Behind a spindle's rear bearings, a standing cap must back up the preload springs and anchor the tool-release cylinder. Lengths run rearward from the bearing seat's rear face.

- Seat: three M5 threads on an 82 mm circle. The housing's bore round the cap is 108 mm.
- Six preload springs, 6 mm across, on a 56 mm circle, from 1 mm ahead of the datum to 11 mm behind it; 46 N each.
- Release cylinder: rests flat at 13 mm and floats back 1 mm on three shoulder screws, with 11 mm of M6 thread, on a 76 mm circle. Its springs pull them rearward with 0.5 kN in all.
- Turning at 24,000 rpm: a locknut, 45 mm across, up to 8 mm; behind it a 40 mm hub.
- Dust must be kept from the bearings without contact.
- 1,500 a year; a million tool changes.

Springs on both sides pull this cap off its seat, with 6 × 46 N and 0.5 kN, together about 0.8 kN. Three M5 screws take some 260 N each. Their heads are sunk, because the cylinder rests on the rear face.

The 13 mm of thickness hold the whole 11 mm of M6 thread. The spring pockets are 11 mm deep and 6.5 mm wide, so the springs can't buckle. The floor left is 2 mm, loaded in shear with 46 / (π × 6.5 × 2) = 1 MPa.

The bore follows the turning parts: 46 mm round the locknut, then 40.6 mm round the hub. These narrow, stepped gaps shield the bearings without a rubbing seal. At 107.9 mm outside, the cap can sit only 0.05 mm off centre in the housing, so the 0.3 mm gap at the hub stays open.

I turn it from 42CrMo4, whose threads stand a million pulls from the shoulder screws.

The model, in build123d:

```python
"""Rear cap."""

from math import cos, radians, sin
from typing import NamedTuple
from build123d import *

EDGE = 0.5
PITCH = {3: 0.5, 4: 0.7, 5: 0.8, 6: 1, 8: 1.25}
REARWARD = (0, 0, 1)
FORWARD = (0, 0, -1)
CYLINDER_D = 108
REAR_W = 13
REAR_Z = 321
REAR_SPACER = 5
REAR_END = REAR_Z + 2 * REAR_W + REAR_SPACER
SEAT_Z = 318
SEAT_L = 38
REAR_CAP_L = 13
LOCKNUT_D = 45
LOCKNUT_L = 12
PRELOAD_T = 3
PRELOAD_SPRING, PRELOAD_PCD = (6, 1, 12), 56  # outside, wire, fitted length
FLOAT_PCD = 76


class Holes(NamedTuple):
    """A line of a piece's hole table. With a pitch, d and depth are the thread's, and drill is the core hole's depth."""
    name: str
    places: list
    along: tuple
    d: float
    depth: float
    pitch: float = 0
    drill: float = 0
    counterbore: tuple = ()
    countersink: float = 0


def tapped(name, places, along, d, depth, pitch=0, drill=0):
    pitch = pitch or PITCH[d]
    return Holes(name, places, along, d, depth, pitch, drill or depth + 3 * pitch)


def polar(r, angle, z=0):
    return r * cos(radians(angle)), r * sin(radians(angle)), z


def bolt_circle(pcd, count, z=0, start=0):
    return [polar(pcd / 2, start + 360 * k / count, z) for k in range(count)]


def drill(table):
    """Cuts a hole table into the piece that is being built."""
    down = dict(align=(Align.CENTER, Align.CENTER, Align.MAX), mode=Mode.SUBTRACT)
    for h in table:
        with Locations(*[Plane(p, z_dir=-Vector(h.along)) for p in h.places]):
            Cylinder(h.d / 2, h.depth, **down)
            if h.drill > h.depth:
                Cylinder((h.d - h.pitch) / 2, h.drill, **down)
            if h.counterbore:
                Cylinder(h.counterbore[0] / 2, h.counterbore[1], **down)
            if h.countersink:
                Cone(h.d / 2, h.countersink / 2, (h.countersink - h.d) / 2, **down)


class Turned(NamedTuple):
    """A turned shape. Steps are (diameter, to z), or (from diameter, to diameter, to z) for a cone; grooves are (root diameter, from z, to z)."""
    outside: list
    inside: list
    grooves: list = []
    recesses: list = []
    edge: float = EDGE

    def outline(self):
        """(diameter, z) round the half section, rearward along the outside first, with its square edges broken."""
        sides = []
        for steps in (self.outside, self.inside):
            starts = [0, *(step[-1] for step in steps)]
            sides.append([p for z, step in zip(starts, steps) for p in ((step[0], z), (step[-2], step[-1]))])
        points, broken = list(dict.fromkeys(sides[0] + sides[1][::-1])), []
        for before, (d, z), after in zip(points[-1:] + points, points, points[1:] + points[:1]):
            a, b = (Vector((p[0] - d) / 2, p[1] - z) for p in (before, after))
            open_edge = d and ((d, z) in sides[0] or z in (0, self.outside[-1][-1]))
            square = open_edge and abs(a.dot(b)) < 1e-6 and a.cross(b).Z < 0 and min(a.length, b.length) > 1.9 * self.edge
            cuts = [v.normalized() * self.edge for v in (a, b)] if square and self.edge else [Vector()]
            broken += [(round(d + 2 * v.X, 4), round(z + v.Y, 4)) for v in cuts]
        return broken

    def section(self):
        with BuildSketch(Plane.XZ) as half:
            Polygon(*[(d / 2, z) for d, z in self.outline()], align=None)
            for side, grooves in ((Align.MIN, self.grooves), (Align.MAX, self.recesses)):
                for d, start, end in grooves:
                    with Locations((d / 2, start)):
                        Rectangle(d / 2, end - start, align=(side, Align.MIN), mode=Mode.SUBTRACT)
        return half.sketch


PRELOAD_Z = REAR_END + PRELOAD_T
REAR_CAP_Z = SEAT_Z + SEAT_L
SEAT_HOLES = tapped("rear cap screws", bolt_circle(82, 3, SEAT_L, 90), FORWARD, 5, 10)
REACTION_Z = REAR_END + LOCKNUT_L
REACTION_HUB = 40
REAR_CAP = Turned([(CYLINDER_D - 0.1, REAR_CAP_L)], [(LOCKNUT_D + 1, REACTION_Z - REAR_CAP_Z + 1), (REACTION_HUB + 0.6, REAR_CAP_L)])  # the gaps shield the bearings
SPRING_POCKETS = Holes("spring pockets", bolt_circle(PRELOAD_PCD, 6), REARWARD, 6.5, PRELOAD_Z + PRELOAD_SPRING[2] - REAR_CAP_Z)
REAR_CAP_HOLES = [
    Holes("screws", [(x, y, REAR_CAP_L) for x, y, _ in SEAT_HOLES.places], FORWARD, 5.5, REAR_CAP_L, counterbore=(9.5, 5.5)),
    tapped("shoulder screws", bolt_circle(FLOAT_PCD, 3, REAR_CAP_L, 30), FORWARD, 6, REAR_CAP_L, drill=REAR_CAP_L),
]
shape = REAR_CAP
holes = [SPRING_POCKETS, *REAR_CAP_HOLES]
flats = None

with BuildPart() as piece:
    revolve(shape.section(), Axis.Z)
    drill(holes)
    if flats:
        across, start, end = flats
        with Locations((0, 0, start)), PolarLocations(across / 2, 2):
            Box(across, 2 * across, end - start, align=(Align.MIN, Align.CENTER, Align.MIN), mode=Mode.SUBTRACT)

result = piece.part
```
